A slide in the switch mechanism runs up and down on a single upright rod, which is the part wanted here.

The rod stands in a moulded polyester frame 200 mm high. Measured from mid-height, its two seats are 20 mm bores from 92 to 100 mm, above and below. It has to be put in from above once the slide is in place, must then stay put in both directions, and should come out again for service.

The slide has two linear ball bushes for a 20 mm shaft, with their middles 62 mm apart, and travels 37.7 mm either way. Gear and cam forces act well to one side and try to tilt it. I estimate 3 kN on each bush, in opposite directions.

The mechanism is closed and greased, and works at up to 40 °C room temperature. One rod goes into each switch, 300 a year.

Balls under 3 kN would dent a soft rod, so this one is cut from hardened and ground shafting. Its surface and its nominal diameter of 20 mm come ready made, and only the ends need turning.

The tilting load bends the rod most when the slide is at one end of its travel. The couple on the bushes gives 3,000 x 62 / 192 = 970 N at each seat. At the inner bush, 103 mm away, that is 100 N m, or 100,000 / 785 = 127 MPa, which hardened shaft steel carries easily.

The rod is 208 mm long and stands 4 mm out of the frame at each end. There it has a groove 19 mm across and 1.3 mm wide for a standard circlip. The two rings bear on the frame's top and bottom and hold the rod both ways. With one ring off, the rod slides out, and a plain rod with no head can go in from above.

Chamfers of 0.6 mm lead it through the bushes without harm to the balls.

The part in FreeCAD (millimetres):

```python
"""Guide rod."""

import FreeCAD as App
import Part
from FreeCAD import Vector

BOTH = (1, -1)
SWITCH_H = 200
GUIDE_D = 20
CIRCLIP_T = 1.2  # ring thickness
CIRCLIP_GROOVE = 19  # groove diameter
CIRCLIP_SLOT = 1.3  # groove width

rod_h = SWITCH_H + 8
rod = Part.makeCylinder((GUIDE_D - 0.02) / 2, rod_h, Vector(0, 0, -rod_h / 2))
rod = rod.makeChamfer(0.6, [e for e in rod.Edges if isinstance(e.Curve, Part.Circle)])

for s in BOTH:  # DIN 471 grooves
    base = Vector(0, 0, s * (SWITCH_H + CIRCLIP_T) / 2 - CIRCLIP_SLOT / 2)
    ring = Part.makeCylinder(GUIDE_D, CIRCLIP_SLOT, base)
    ring = ring.cut(Part.makeCylinder(CIRCLIP_GROOVE / 2, CIRCLIP_SLOT, base))
    rod = rod.cut(ring)

result = rod.removeSplitter()
Part.show(result)
```
